On a tracked robot, the rear wheel axles stick out from a 2 mm aluminium side plate and bend it when the track pulls. This part lies flat on the plate's inner face and must stiffen it there. Measured from an M8 hull bolt, rearward and up, the M5 axles stand at (−2, −72), (−32, −47) and (33, −72); the last one slides 4 mm either way to tension the track. The peak pull is 57 N in each run, so the last axle takes up to 114 N, 22 mm outboard of the plate. A motor mount begins 44 mm ahead of the bolt. Twenty a year; wet soil.

The load is bending across a thin plate, so thickness counts by its cube. A loose 4 mm layer on the 2 mm plate gives (4³ + 2³) / 2³ = 9 times the plate's own stiffness. Thickening the whole side plate would cost weight where nothing pulls.

The piece is laser-cut from 6061-T6 and stays flat. Its outline is a band drawn at 10 mm round the three axle places and the bolt. That ties the axles to the bolt by which the hull holds the plate, and leaves nearly 6 mm of metal round the 8.4 bolt hole.

Two axles get 5.3 holes. The third gets a slot of the same width with 8 mm of travel, and the outline is drawn round its rear end, so the edge stays as wide when the track is tight.

The model, in build123d:

```python
"""Doubler. Lies inside the side plate, and ties the axles that bear the track's pull to the rear hull bolt.

Drawn flat: x runs to the rear, y up. The origin is the robot's, not the bolt, which stands at (57, 92).
"""

import math
from build123d import *

CLEAR = {2.5: 2.9, 3: 3.4, 4: 4.5, 5: 5.3, 8: 8.4}  # clearance holes by thread
TRACK_BAND = 3
RIB_H = 3
WHEEL_D = 28
WHEEL_Z = WHEEL_D / 2 + TRACK_BAND + RIB_H
REAR_WHEELS = [(55, WHEEL_Z), (90, WHEEL_Z)]  # the last one sets the tension
SNUB = (25, 45)  # bends the track back, so that it wraps the sprocket by 122 degrees and six lugs
DOUBLER_T, DOUBLER_EDGE = 4, 10
TENSION_TRAVEL = 8  # the rear axle's slot; in its middle the track is 81 pitches long
BOLTS = [(-119, 113), (57, 92)]  # M8, between hull and side plates


def polar(radius, degrees, centre=(0, 0)):
    return centre[0] + radius * math.cos(math.radians(degrees)), centre[1] + radius * math.sin(math.radians(degrees))


def wrapped(*circles):
    """The outline of a band drawn round circles (x, y, r), counter-clockwise; one with a negative r presses on it from outside."""
    runs = [math.degrees(math.atan2(b[1] - a[1], b[0] - a[0]) - math.acos((a[2] - b[2]) / math.dist(a[:2], b[:2]))) for a, b in zip(circles, circles[1:] + circles[:1])]
    with BuildSketch() as shape:
        with BuildLine():
            for k, (here, after) in enumerate(zip(circles, circles[1:] + circles[:1])):
                sweep = (runs[k] - runs[k - 1]) % math.copysign(360, here[2])
                if here[2]:
                    ThreePointArc(*[polar(here[2], runs[k - 1] + sweep * f, here) for f in (0, 0.5, 1)])
                Line(polar(here[2], runs[k], here), polar(after[2], runs[k], after))
        make_face()
    return shape.sketch


def holes(places, diameter):
    """Round holes in the sketch at hand."""
    with Locations(*places):
        Circle(diameter / 2, mode=Mode.SUBTRACT)


def circles(*groups):
    """A sketch of circles, from pairs of places and a diameter."""
    with BuildSketch() as shape:
        for places, diameter in groups:
            with Locations(*places):
                Circle(diameter / 2)
    return shape.sketch


def rear_axle_holes():
    with BuildSketch() as shape:
        add(circles(([REAR_WHEELS[0], SNUB], CLEAR[5])))
        with Locations(REAR_WHEELS[-1]):
            SlotCenterToCenter(TENSION_TRAVEL, CLEAR[5])
    return shape.sketch


last = Vector(REAR_WHEELS[-1]) + (TENSION_TRAVEL / 2, 0)
with BuildPart() as doubler:
    with BuildSketch():
        add(wrapped(*[(y, z, DOUBLER_EDGE) for y, z in (REAR_WHEELS[0], (last.X, last.Y), BOLTS[-1], SNUB)]))
        add(rear_axle_holes(), mode=Mode.SUBTRACT)
        holes(BOLTS[-1:], CLEAR[8])
    extrude(amount=DOUBLER_T)

result = doubler.part
```
